This part joins a rubber suction cup to a robot's holder and carries the air. Datum is on the centre line, 0.2 mm above the top of the rubber; up is positive.

Above: the holder takes a plate 31.8 mm square from +10 to +14.7 mm, in a slot 4.8 mm high, over a 25 mm neck that accepts a 22 mm spanner. An 18.5 × 3 mm O-ring seals the plate to the slot's plain roof, round an air passage of at least 8 mm.

Below: a rubber collar, 40 mm outside, grips the part and must not pull off. Rubber stop pads, on a ring from 22 to 27 mm across, need backing at -14.5 mm. A rubber waist, 35 mm inside, closes round the part there.

Loads are 246 N downward, or 225 N sideways at -39.5 mm. Mass is at most 30 g. Oily air, hand fitting, 5,000 a year.

The side load decides the material. It puts 11.1 N m on the plate, and under the O-ring groove only 2.45 mm of metal is left, stressed to about 135 MPa. Aluminium 6061-T6 carries that; steel would weigh 75 g.

Foot, neck and bores are turned from bar; the plate, flats, port and ring groove are milled in one set-up. Drilling out the stem to 21 mm and the neck to 18 mm saves about 14 g over a plain 8 mm bore, and brings the part to 26 g. The stem keeps a 2 mm wall to back the pads.

A 30 mm foot with a groove 2 mm deep gives the rubber something to hook into besides the bond. The O-ring sits on a 19 mm land, slightly stretched so that it stays put. Its groove is 2.25 mm deep, which squeezes it by about a fifth with the plate resting on the ledges. Chamfers lead the plate into the slot.

CAD program (build123d, mm):

```python
"""Adapter."""

from math import radians, tan
from build123d import *

PLATE_W = 31.8  # mates with the 1 1/4 inch square T-slot cup holder
PLATE_T = 4.7
PLATE_CORNER = 1.5
PLATE_CHAMFER = 0.5  # leads the plate into the slot
NECK_D = 25
NECK_L = 10
NECK_FLATS = 22
NECK_FILLET = 0.3
FLANGE_D = 30
FLANGE_CHAMFER = 0.2
FLANGE_T = 1.2
ANCHOR_D = 26  # the rubber keys into this groove
ANCHOR_W = 1.7
FOOT_L = 4
STEM_D = 25  # backs the stop pads and takes side load from the waist
STEM_L = 14.5  # below the flange's top face
STEM_FILLET = 0.5
FOOT_CHAMFER = 0.3  # no sharp edge bears on the rubber
PORT_D = 9.5
PORT_SINK_D = 12.5
PORT_DEPTH = 7
BORE_D = 8  # nominal bore
MOUTH_D = 21  # stem and neck are drilled out from below in two steps
MOUTH_DEPTH = 12
HOLLOW_D = 18
HOLLOW_DEPTH = 19.5
DRILL_POINT = 140
ADAPTER_TOP = NECK_L + PLATE_T
ANCHOR_Z = -FLANGE_T - ANCHOR_W
GROOVE_IN_D = 19
GROOVE_OUT_D = 26
GROOVE_DEPTH = 2.25  # with the plate's play in the slot it makes up the ring's gland
GROOVE_LEAD = 0.3
GROOVE_EDGE = 0.2


def slope(angle):
    return tan(radians(angle))


def rims(builder, *circles):
    """The round edges at each (diameter, z)."""
    edges = builder.edges().filter_by(GeomType.CIRCLE)
    return [edges.sort_by_distance((0, d / 2, z))[0] for d, z in circles]


with BuildPart() as adapter:
    # Slide-in plate
    with BuildSketch(Plane.XY.offset(NECK_L)) as plate:
        Rectangle(PLATE_W, PLATE_W)
        chamfer(plate.vertices(), PLATE_CORNER)
    extrude(amount=PLATE_T)
    chamfer(adapter.edges().filter_by(Plane.XY), PLATE_CHAMFER)

    # Neck, foot and stem
    for diameter, length in ((NECK_D, NECK_L), (FLANGE_D, -FOOT_L), (STEM_D, -STEM_L)):
        with BuildSketch():
            Circle(diameter / 2)
        extrude(amount=length)
    fillet(rims(adapter, (NECK_D, 0), (NECK_D, NECK_L)), NECK_FILLET)
    fillet(rims(adapter, (STEM_D, -FOOT_L)), STEM_FILLET)
    chamfer(rims(adapter, (FLANGE_D, 0)), FLANGE_CHAMFER)

    # Anchor groove
    with BuildSketch(Plane.XY.offset(ANCHOR_Z)):
        Circle(FLANGE_D / 2)
        Circle(ANCHOR_D / 2, mode=Mode.SUBTRACT)
    extrude(amount=ANCHOR_W, mode=Mode.SUBTRACT)

    # Spanner flats; the cutter leaves their roots sharp
    with BuildSketch():
        with PolarLocations(NECK_FLATS / 2, 2):
            Rectangle(NECK_D / 2, NECK_D, align=(Align.MIN, Align.CENTER))
    extrude(amount=NECK_L, mode=Mode.SUBTRACT)

    # Countersunk vacuum port, which steps down to the bore and opens into the hollow
    port_z, hollow_z, mouth_z = ADAPTER_TOP - PORT_DEPTH, HOLLOW_DEPTH - STEM_L, MOUTH_DEPTH - STEM_L
    with BuildSketch(Plane.XZ):
        Polygon(
            (0, -STEM_L),
            (MOUTH_D / 2, -STEM_L),
            (MOUTH_D / 2, mouth_z),
            (HOLLOW_D / 2, mouth_z + (MOUTH_D - HOLLOW_D) / 2 / slope(DRILL_POINT / 2)),
            (HOLLOW_D / 2, hollow_z),
            (BORE_D / 2, hollow_z + (HOLLOW_D - BORE_D) / 2 / slope(DRILL_POINT / 2)),
            (BORE_D / 2, port_z - (PORT_D - BORE_D) / 2 / slope(DRILL_POINT / 2)),
            (PORT_D / 2, port_z),
            (PORT_D / 2, ADAPTER_TOP - (PORT_SINK_D - PORT_D) / 2),
            (PORT_SINK_D / 2, ADAPTER_TOP),
            (0, ADAPTER_TOP),
            align=None,
        )
    revolve(axis=Axis.Z, mode=Mode.SUBTRACT)

    # O-ring groove with a lead-in on its inner land and a broken outer edge; milled in full circles instead of face-turned
    with BuildSketch(Plane.XY.offset(ADAPTER_TOP)):
        Circle(GROOVE_OUT_D / 2)
        Circle(GROOVE_IN_D / 2, mode=Mode.SUBTRACT)
    extrude(amount=-GROOVE_DEPTH, mode=Mode.SUBTRACT)
    chamfer(rims(adapter, (GROOVE_IN_D, ADAPTER_TOP)), GROOVE_LEAD)
    chamfer(rims(adapter, (GROOVE_OUT_D, ADAPTER_TOP)), GROOVE_EDGE)

    # Broken edges inside the cup
    buried = (FLANGE_D, -FLANGE_T), (FLANGE_D, ANCHOR_Z), (FLANGE_D, -FOOT_L), (STEM_D, -STEM_L)
    chamfer(rims(adapter, *buried), FOOT_CHAMFER)

result = adapter.part
```
